Inside a robot's wrist, this part takes the drive for the bending axis through the hollow rolling axis. Another shaft runs inside it. Distances are measured back from the wrist centre.

- Outside: a mitre gear (bore 24.98, key 5 × 16) in front of 46; ball bearings of 25 mm bore at 46 to 58 and 413 to 420; a spur wheel (bore 24.98, same key) from 420 to 440.
- Inside: a 12 mm shaft in needle cups 16 across and 10 long, which start at 27.6, 72.6, 385 and 430.
- Ends: a thrust washer at 27.5 and a gear hub at 440.2.
- The hollow axis is 32 mm inside at its narrowest, and the part goes in from the front.
- Torque: 49 N m at the peak, reversing, in oil.

The yearly need is 500.

Every neighbour on the outside has a bore of 25 mm, or 0.02 less for a light press, so I keep one plain ground diameter from end to end. The bearings slide along it, and it passes the 32 mm axis with room to spare.

It is sawn from 42CrMo4 tube with a 15 mm bore, 1.5 mm clear of the inner shaft. The length is 412.4 mm, which leaves 0.1 mm to the washer and 0.2 mm to the gear hub.

Each end is bored to 16 mm, 58 deep, for its pair of cups. The first 20 mm are 15.99 and the rest 15.98. The pressed-on wheel squeezes the outer seat by about 0.01, so that seat starts larger.

Each end has a chamfer of 0.5 mm at 45 degrees, on the outside and at the mouth of the bore. Square edges would scrape the gears, whose bores are 0.02 mm smaller than the tube, and the needle cups as they are pressed on and in. Between the chamfers, 12 − 8.5 = 3.5 mm of flat face is left for the thrust washer.

The weak place is the keyseat over a needle seat, where only 12.5 − 3 − 8 = 1.5 mm of wall is left. The 25/16 section carries 49 N m at 19 MPa before the notch is counted, which is low enough to accept it in this steel.

CAD program (CadQuery, mm):

```python
"""A5 tube. z = 0 is the wrist centre and z points to the front, so the brief's distances are negative here."""

import cadquery as cq

STOCK = 2
LEAD_IN = 0.5  # chamfer on both ends, outside and at the mouth of the bore
KEY_DEPTH = {4: (4, 2.5, 1.8), 5: (5, 3, 2.3), 6: (6, 3.5, 2.8), 10: (8, 5, 3.3)}  # DIN 6885 by width: height, depth in shaft, in hub


def drilled(d, depth, z, way):
    """A drilled hole with its conical end, from z along the tube's axis; way is 1 to the front, -1 to the rear."""
    r = d / 2
    section = [(0, -0.1), (r, -0.1), (r, depth), (0, depth + 0.6 * r)]
    return (
        cq.Workplane("XZ")
        .polyline([(x, z + way * along) for x, along in section])
        .close()
        .revolve(360, (0, 0), (0, 1))
    )


def keyseats(d, width, length, places):
    """Keyseats on +x of a shaft along z."""
    deep = KEY_DEPTH[width][1]
    return (
        cq.Workplane("YZ", origin=(d / 2 - deep, 0, 0))
        .pushPoints([(0, z) for z in places])
        .slot2D(length, width, 90)
        .extrude(deep + STOCK + 1)
    )


GEAR_PLANES = {"A4": -418, "A5": -440, "A6": -462}  # where each wheel begins
TUBE_D = 25
TUBE_BORE = 15
TUBE_END = -27.6
NEEDLE_LENGTH = 10
NEEDLE_SPAN = 45
NEEDLE_SEATS = [(15.99, 0, 20), (15.98, 20, NEEDLE_SPAN + NEEDLE_LENGTH + 3)]  # bore, and from where to where: for the outer cup and the inner
TUBE_KEYS = keyseats(TUBE_D, 5, 16, (GEAR_PLANES["A5"] + 10, TUBE_END - 10))
TUBE_MOUTHS = ((GEAR_PLANES["A5"], 1), (TUBE_END, -1))
REAR, FRONT, OUTSIDE_R = GEAR_PLANES["A5"], TUBE_END, TUBE_D / 2
MOUTH_R = NEEDLE_SEATS[0][0] / 2 + LEAD_IN  # the inner chamfer at the end face
MOUTH_DEEP = MOUTH_R - TUBE_BORE / 2  # down to the tube's own bore; the needle seat leaves LEAD_IN of it
profile = [(TUBE_BORE / 2, REAR + MOUTH_DEEP), (MOUTH_R, REAR), (OUTSIDE_R - LEAD_IN, REAR), (OUTSIDE_R, REAR + LEAD_IN),
           (OUTSIDE_R, FRONT - LEAD_IN), (OUTSIDE_R - LEAD_IN, FRONT), (MOUTH_R, FRONT), (TUBE_BORE / 2, FRONT - MOUTH_DEEP)]

piece = (
    cq.Workplane("XZ")
    .polyline(profile)
    .close()
    .revolve(360, (0, 0), (0, 1))
    .cut(TUBE_KEYS)
)
for d, _, end in NEEDLE_SEATS:
    for z, way in TUBE_MOUTHS:
        piece = piece.cut(drilled(d, end, z, way))

result = piece
```
